- Closes the tail of a toy car's body and backs up the rear deck where the control lead comes out.
- Datum: floor level, middle of the car, y measured back from the front axle, z up.
- Side walls: 10 mm glue flanges at both edges, facing back at y 122.5, from z 14.5 to 72.7; the walls' inner faces are at x ±80.5.
- Rear deck above: its underside has radius 101.5 about (49.3, 5.5) and ends at y 122.9. It has a 10 mm hole at (113.5, 84.8), square to the surface, for four loose 1.2 mm wires.
- A spoiler is glued on the outer face and hangs in it by two tongues, each 16 wide and 0.5 thick, at x ±45, with their undersides at z 58.
- Loads: sideways tugs of the lead at the hole; a child's fingers on the spoiler.
- Printed; indoor use; 50,000 a year.

A flat tail with a short curved flap suits 0.5 mm card, die-cut, creased and printed like the walls that it closes. The panel is 161 mm wide and runs from the sill at 14.5 mm up to 75 mm, so it covers both glue flanges fully.

The lead would pull on a single thickness of card at the deck's hole. So the panel turns forward at its top and follows the deck's underside for 13° of arc, about 23 mm. Glued there, it doubles the card all round the hole and has a matching 10 mm opening. The flap is 122 mm wide at its root, narrower than the panel, and tapers to 96 mm.

The spoiler's tongues go into two slits, 16.2 mm long. Each is 1.1 mm high at its ends, to hold the tongue, and opens to 3.2 mm in the middle, because the die can't clear a narrower hole.

CAD program (FreeCAD, mm):

```python
"""Rear panel."""

import math

import FreeCAD as App
import Part
from FreeCAD import Vector

CARD = 0.5  # glossy card of the body
SLOT_MIN = 3.2  # the narrowest hole that the die clears
SLIT_END = 2 * CARD + 0.1
SIDE_X = 81
SILL_Z = 14.5
TAIL_Y = 123
COWL_Y, COWL_Z = -23, 68  # foot of the windscreen
SCREEN_L, SCREEN_ANGLE = 54, 40
ROOF_R, ROOF_ANGLE = 102, 17  # its slope where it leaves the windscreen
TAB = 10  # depth of the glue tabs
DECK_HOLE_D, DECK_HOLE_ANGLE = 10, 39  # for the tether
DECK_LAP = 13  # degrees of the roof's arc that the rear panel doubles, round the tether's hole
SPOILER_Z = 77
SPOILER_FOOT, SPOILER_TONGUE_X, SPOILER_TONGUE_W = 18, 45, 16


def polar(r, angle):
    return Vector(r * math.cos(math.radians(angle)), r * math.sin(math.radians(angle)), 0)


def setback(angle, t):
    """How far the crease begins before the sharp corner of the outer faces."""
    return 2 * t * math.tan(math.radians(angle / 2))


COWL = Vector(COWL_Y, COWL_Z, 0)
BROW = COWL + polar(SCREEN_L, SCREEN_ANGLE)
ROOF_START = BROW + polar(setback(SCREEN_ANGLE - ROOF_ANGLE, CARD) + 2 * CARD, ROOF_ANGLE)
ROOF_CENTRE = ROOF_START + polar(ROOF_R, ROOF_ANGLE - 90)
ROOF_END_ANGLE = math.degrees(math.asin((TAIL_Y - 0.1 - ROOF_CENTRE.x) / ROOF_R))


def roof(angle, below=0.0):
    """(y, z) of the roof, that many degrees behind its crown."""
    return ROOF_CENTRE + polar(ROOF_R - below, 90 - angle)


def shifted(plane, y):
    """The same plane with its origin moved along its y axis."""
    return plane * App.Placement(Vector(0, y, 0), App.Rotation())


def turned(plane, angle, radius):
    """The plane of the panel that follows a bend along the x axis of plane; radius is that of the outer face."""
    return plane * App.Placement(Vector(0, 0, 0), App.Rotation(Vector(1, 0, 0), angle), Vector(0, 0, radius))


def strip(plane, x0, x1, z0, z1):
    """The outline of an upright rectangle on the x axis of plane."""
    corners = [(x0, z0), (x1, z0), (x1, z1), (x0, z1), (x0, z0)]
    return Part.makePolygon([plane.multVec(Vector(x, 0, z)) for x, z in corners])


def bend(plane, x0, x1, angle, radius):
    """Card that curves inward from the x axis of plane; radius is that of the outer face."""
    profile = Part.Face(strip(plane, x0, x1, 0, CARD))
    return profile.revolve(plane.multVec(Vector(0, 0, radius)), plane.Rotation.multVec(Vector(1, 0, 0)), angle)


def bow(plane, radius, sweep, edges):
    """Curves the card inward from the x axis of plane, between the two edges that edges(angle) gives."""
    steps = [sweep * k / 10 for k in range(11)]
    outline = Part.makeLoft([strip(turned(plane, a, radius), *edges(a), -1, CARD + 1) for a in steps], True, False)
    return bend(plane, -200, 200, sweep, radius).common(outline)


def panel(plane, corners, t):
    """A flat panel with straight edges."""
    outline = Part.makePolygon([plane.multVec(Vector(x, y, 0)) for x, y in corners + corners[:1]])
    return Part.Face(outline).extrude(plane.Rotation.multVec(Vector(0, 0, t)))


def slit(plane, a, b):
    """Takes a tongue that lies on the right of the edge a-b."""
    right = App.Rotation(Vector(0, 0, 1), -90).multVec((b - a).normalize())
    middle = (a + b) * 0.5
    a_end, b_end = a + right * SLIT_END, b + right * SLIT_END
    outline = Part.Wire([
        Part.LineSegment(a, b).toShape(),
        Part.LineSegment(b, b_end).toShape(),
        Part.Arc(b_end, middle + right * SLOT_MIN, a_end).toShape(),
        Part.LineSegment(a_end, a).toShape(),
    ])
    hole = Part.Face(outline).extrude(Vector(0, 0, 4))
    hole.translate(Vector(0, 0, -2))
    return hole.transformed(plane.toMatrix())


def deck_hole():
    """The tether's hole, square to the rear deck."""
    deck, out = roof(DECK_HOLE_ANGLE), polar(1, 90 - DECK_HOLE_ANGLE)
    centre, axis = Vector(0, deck.x, deck.y), Vector(0, out.x, out.y)
    return Part.makeCylinder(DECK_HOLE_D / 2, 4, centre - axis * 2, axis)


def spoiler_tongues(play=0.0):
    """The two ends of each tongue on the lower edge of the spoiler's foot, as x."""
    return [(x + SPOILER_TONGUE_W / 2 + play, x - SPOILER_TONGUE_W / 2 - play) for x in (-SPOILER_TONGUE_X, SPOILER_TONGUE_X)]


slope = ROOF_END_ANGLE - 0.5  # where its flap begins to follow the roof
start, back = roof(slope, CARD), setback(90 - slope, CARD)
flat = (TAIL_Y - start.x) / math.cos(math.radians(slope))
top, half, flange = start.y - flat * math.sin(math.radians(slope)) - back, SIDE_X - CARD, SIDE_X - 2 * TAB
rear = App.Placement(Vector(0, TAIL_Y, 0), App.Rotation(Vector(1, 0, 0), 90))  # x to the side, y up, z into the body

part = panel(rear, [(-half, SILL_Z), (half, SILL_Z), (half, top - 1), (flange, top), (-flange, top), (-half, top - 1)], CARD)
edge = shifted(rear, top)
crease = bend(edge, -flange, flange, 90 - slope, 2 * CARD)
deck = turned(edge, 90 - slope, 2 * CARD)
flap = panel(deck, [(-flange, 0), (flange, 0), (flange, flat - back), (-flange, flat - back)], CARD)
lap = bow(shifted(deck, flat - back), ROOF_R - CARD, DECK_LAP, lambda a: (a - flange, flange - a))
part = part.multiFuse([crease, flap, lap]).removeSplitter()

for ends in spoiler_tongues(0.1):
    part = part.cut(slit(rear, *[Vector(x, SPOILER_Z - SPOILER_FOOT - SLIT_END, 0) for x in ends]))
part = part.cut(deck_hole())

result = part
Part.show(result)
```
